Background: a 380 V motor stator has 36 slots, and the copper wire in each must be kept off the steel. The wire is laid in by hand from the open, inner side. 72,000 liners are needed a year.

- Slot, measured by radius from the motor's axis: 4.3 mm wide at 54.5 mm, widening evenly to 7.2 mm at 71 mm, outer corners rounded 1.5 mm.
- The steel stack is 280 mm long, with sharp punched edges at both ends where the wire leaves.
- A wedge closes the inner side afterwards, and resin then fills the gaps.
- Eight conductors share the slot; leave them as much room as possible.
- The slot may reach 130 °C.

The wire goes in from one side, so the liner is a U that follows the slot's taper and stays open towards the bore. I use a PET profile cut to length. It keeps its shape while the coils are laid in, and needs no folding in the slot.

The wall is 0.5 mm, thinning to 0.46 mm on the sides near the outer corners, with 0.11 to 0.12 mm of play to the steel so that it slides through 280 mm of stacked sheets. This leaves about 71 of the slot's 94 mm² for copper, a real price for a stiff liner. The outer corners follow the slot's rounding, so no room is lost there.

At 286 mm it stands 3 mm out of each end and covers the sharp edges where the wire bends away. PET is near its long-term limit at 130 °C, so slot temperature has to be measured on the first motor.

The model, in build123d:

```python
"""Slot liner."""

from build123d import *

STACK_L = 280
WEDGE_R = 53
WEDGE_T = 1.5
COIL_R, COIL_TOP_R, COIL_W, COIL_TOP_W, COIL_CORNER = WEDGE_R + WEDGE_T, 71, 4.3, 7.2, 1.5
LINER_T, LINER_CUFF, LINER_PLAY = 0.5, 3, 0.12


def coil_section(inset=0):
    """The room of one slot behind its wedge, about the x axis."""
    low, high = COIL_W / 2 - inset, COIL_TOP_W / 2 - inset
    with BuildSketch() as section:
        Polygon((COIL_R, -low), (COIL_TOP_R - inset, -high), (COIL_TOP_R - inset, high), (COIL_R, low), align=None)
        fillet(section.vertices().group_by(Axis.X)[-1], COIL_CORNER - inset)
    return section.sketch


def liner_section():
    with BuildSketch() as section:
        add(coil_section(LINER_PLAY))
        add(coil_section(LINER_PLAY + LINER_T), mode=Mode.SUBTRACT)
    return section.sketch


with BuildPart() as liner:
    extrude(liner_section(), STACK_L + 2 * LINER_CUFF)

result = liner.part
```
